- Turns a servo's motion into the push of a link that folds an aircraft's leg.
- Datum: crank axis; z = 0 on the face toward the servo that the link runs beside.
- Servo spline: 25 teeth, 5.9 mm over the tips and 5.3 mm at the roots. It ends at z = -8.9, and the servo's boss ends at z = -12.7.
- Bushes: 10 mm bore at z = -11.8 to -5.8; 6 mm bore at z = 6.2 to 10.2.
- The link, 4 mm thick, lies at z = -4.2 to -0.2. It turns on a pressed pin with a 6 mm end, 15 mm from the axis.
- A 4 mm stop dowel reaches z = 4.2. With the leg down it touches the arm 11 mm out, 5.5 mm from the arm's centreline.
- Link load 1,700 N in a hard landing; servo stall torque 2.4 N m.
- 40 a year.

The link's 1,700 N would bend the servo's shaft, so the crank runs in a bush on each side of its arm and the spline carries torque only. The bush toward the servo takes about 1,040 N, 8.8 mm from the arm: 9.2 N m / 97 mm³ = 94 MPa in the 10 mm journal. 7075-T6 has ample reserve for that, and is strong enough for spline teeth only 0.3 mm high.

The arm is 6 mm thick and 11 mm wide, which puts its side where the dowel meets it and leaves 2.5 mm round the pin's hole. Both journals are 0.04 mm under their bushes' bores.

The long journal is 12.4 mm and ends 0.3 mm short of the servo's boss. Its spline is 3.5 mm deep and rotary broached after milling. The pilot hole runs 2 mm deeper, so the chips have somewhere to go. A 2 mm wall stands round the teeth.

The part in CadQuery (millimetres):

```python
"""Crank. Runs in a bush on each side of its arm, so that the servo's spline carries torque only."""

import math
import cadquery as cq

CASE_W = 58
CHEEK_T = 3
LUG_GAP = 20
LUG_T = 6
CRANK_R = 15
CRANK_W = 11
CRANK_T = 6
CRANK_Z = 21.8
CRANK_PIN_SEAT = 6
CHEEK_BUSH = (6, 8, 4, 12)
CRANK_BUSH = (10, 12, LUG_T)
SERVO_SPACER = 10
SERVO_EAR_T = 2.5
SERVO_TIP = 15.4
SERVO_Z = LUG_GAP / 2 - SERVO_SPACER - SERVO_EAR_T
SPLINE_D, SPLINE_ROOT, SPLINE_TEETH, SPLINE_PLAY, SPLINE_L = 5.9, 5.3, 25, 0.06, 3.5  # standard servo spline
CHIP_ROOM = 2  # the crank's pilot hole runs on below its broached teeth


def turn(point, angle):
    c, s = math.cos(math.radians(angle)), math.sin(math.radians(angle))
    return (point[0] * c - point[1] * s, point[0] * s + point[1] * c)


CRANK_JOURNAL, CRANK_STUB = CRANK_Z - (SERVO_Z + SERVO_TIP - SPLINE_L), CASE_W / 2 + CHEEK_T - 0.3 - CRANK_Z  # both from the arm's inner face


def spline_outline(play=0.0):
    return [turn((((SPLINE_ROOT if k % 2 else SPLINE_D) + play) / 2, 0), 180 * k / SPLINE_TEETH) for k in range(2 * SPLINE_TEETH)]


arm_plane = cq.Workplane("XY")
journal_end = cq.Workplane("XY", origin=(0, 0, -CRANK_JOURNAL))

crank = (
    cq.Workplane("XY")
    .pushPoints([(CRANK_R / 2, 0)])
    .slot2D(CRANK_R + CRANK_W, CRANK_W)
    .extrude(CRANK_T)
    .union(cq.Workplane("XY").circle(CRANK_BUSH[0] / 2 - 0.02).extrude(-CRANK_JOURNAL))
    .union(cq.Workplane("XY").circle(CHEEK_BUSH[0] / 2 - 0.02).extrude(CRANK_STUB))
    .faces("<Z or >Z")
    .edges()
    .chamfer(0.3)
    .copyWorkplane(journal_end)
    .polyline(spline_outline(SPLINE_PLAY))
    .close()
    .cutBlind(SPLINE_L)
    .copyWorkplane(journal_end)
    .circle(SPLINE_ROOT / 2)
    .cutBlind(SPLINE_L + CHIP_ROOM)
    .copyWorkplane(arm_plane)
    .pushPoints([(CRANK_R, 0)])
    .circle(CRANK_PIN_SEAT / 2)
    .cutBlind(CRANK_T)
)

result = crank
```
